- Closes the filling hole of a floor robot's water tank; the owner opens it by hand at the tap.
- Datum: the hole's centre on the recess floor.
- The hole is 14 mm across, through a plate 1.6 mm thick.
- Round it lies a recess 3 mm deep, with ends of 9.5 mm radius centred at (−5, 3) and (12, −7). Nothing may stand above it, since the tank slides into a close bay.
- The tank may be held on edge with up to 250 mm of water over the hole, and must not leak.
- Wet fingers, tap water, years of opening and closing.
- 30,000 a year.

Silicone seals by its own stretch, stays soft in water and comes off its mould over an undercut, so the plug is a single pressed piece without a separate ring.

Its neck is 14.5 mm thick in the 14 mm hole and as long as the plate is thick. Below that a bead of 15.4 mm snaps behind the edge, and a taper to 13.2 mm finds the hole. The neck is a ring with a 10 mm hollow, so it gives way when pushed. Held on edge, 2.5 kPa on 154 mm² is only 0.4 N, which the bead holds easily.

The head is 2.4 mm thick, so it ends 0.6 mm below the recess's rim. It covers the hole's edge by at least 1.8 mm all round. A tab 9 mm wide runs to the far end of the recess, where about 5 mm stays free on each side. A fingertip is over 10 mm thick and does not go in there, and a tab that lies flat on the recess floor gives wet fingers no hold. So the last 8 mm of the tab stand 1 mm clear of the floor, which leaves them 1.4 mm thick; a fingernail hooks under them from the side and peels the plug out. The step's inside corner has a radius of 0.5 mm, since silicone tears from a sharp one.

CAD program (build123d, mm):

```python
"""Filler plug, drawn where it sits in the robot: the hole's centre on the recess floor is at (86, -89, 54), z up."""

import math
from build123d import *

ADD, CUT = Mode.ADD, Mode.SUBTRACT
DRAFT = 0.6
TANK_RIM = 55
FILLER = (86, -89)


def polar(r, angle, centre=(0, 0)):
    return centre[0] + r * math.cos(math.radians(angle)), centre[1] + r * math.sin(math.radians(angle))


def outline(*points):
    """A polygon; a third number rounds that corner."""
    with BuildSketch() as sketch:
        Polygon(*[p[:2] for p in points], align=None)
        for x, y, radius in [p for p in points if len(p) == 3 and p[2]]:
            fillet(sketch.vertices().sort_by_distance((x, y, 0))[0], radius)
    return sketch.sketch


def hull(*circles):
    """The outline round circles (x, y, radius), given anticlockwise."""
    following = circles[1:] + circles[:1]
    normals = [math.degrees(math.atan2(b[1] - a[1], b[0] - a[0]) - math.acos((a[2] - b[2]) / math.dist(a[:2], b[:2]))) for a, b in zip(circles, following)]
    with BuildSketch() as sketch:
        with BuildLine():
            for k, (a, b) in enumerate(zip(circles, following)):
                start, turn = normals[k - 1], (normals[k] - normals[k - 1]) % 360
                ThreePointArc(*[polar(a[2], start + turn * t, a) for t in (0, 0.5, 1)])
                Line(polar(a[2], normals[k], a), polar(b[2], normals[k], b))
        make_face()
    return sketch.sketch


def rise(sketch, z0, z1, mode=ADD, lean=DRAFT, on=Plane.XY, blend=0):
    """Extrudes a sketch from z0 to z1; it narrows on the way by the draft, and blend rounds its edges at z1."""
    way, solids = math.copysign(1, z1 - z0), []
    for face in sketch.faces():
        with BuildPart() as prism:
            extrude(face.moved(Location((0, 0, z0))), abs(z1 - z0), dir=(0, 0, way))
            if lean:
                walls = [f for f in prism.faces() if abs(f.normal_at().Z) < 0.5]
                draft(walls, Plane((0, 0, z0), z_dir=(0, 0, way)), lean)
            if blend:
                fillet(prism.edges().filter_by_position(Axis.Z, z1 - 0.01, z1 + 0.01), blend)
        solids.append(on * prism.part)
    add(solids, mode=mode, clean=False)


def spin(section, mode=ADD, at=((0, 0),), start=0, arc=360):
    """Revolves a section, drawn as radius and height, about upright axes."""
    with BuildPart() as ring:
        revolve(Plane.XZ * section, Axis.Z, arc)
    add([Location((x, y, 0), (0, 0, start)) * ring.part for x, y in at], mode=mode, clean=False)


sunk = TANK_RIM - 1
with BuildPart() as plug:
    (x, y), r = FILLER, 8.9
    rise(hull((x - 5, y + 3, r), (x + 3.5, y - 2, r)) + hull((x, y, 4.5), (x + 15.5, y - 9, 4.5)), sunk, sunk + 2.4, lean=0)  # with a tab to pull it by
    rise(outline((x + 9.5, y - 12.4), (x + 18.5, y - 17.6), (x + 24.5, y - 7.3), (x + 15.5, y - 2.1)), sunk, sunk + 1, CUT, 0, blend=0.5)  # lets a fingernail under the tab's end
    spin(outline((5, sunk), (7.25, sunk), (7.25, sunk - 1.6), (7.7, sunk - 1.8), (6.6, sunk - 4.5), (5.2, sunk - 4.5)), at=[FILLER])

result = plug.part
```
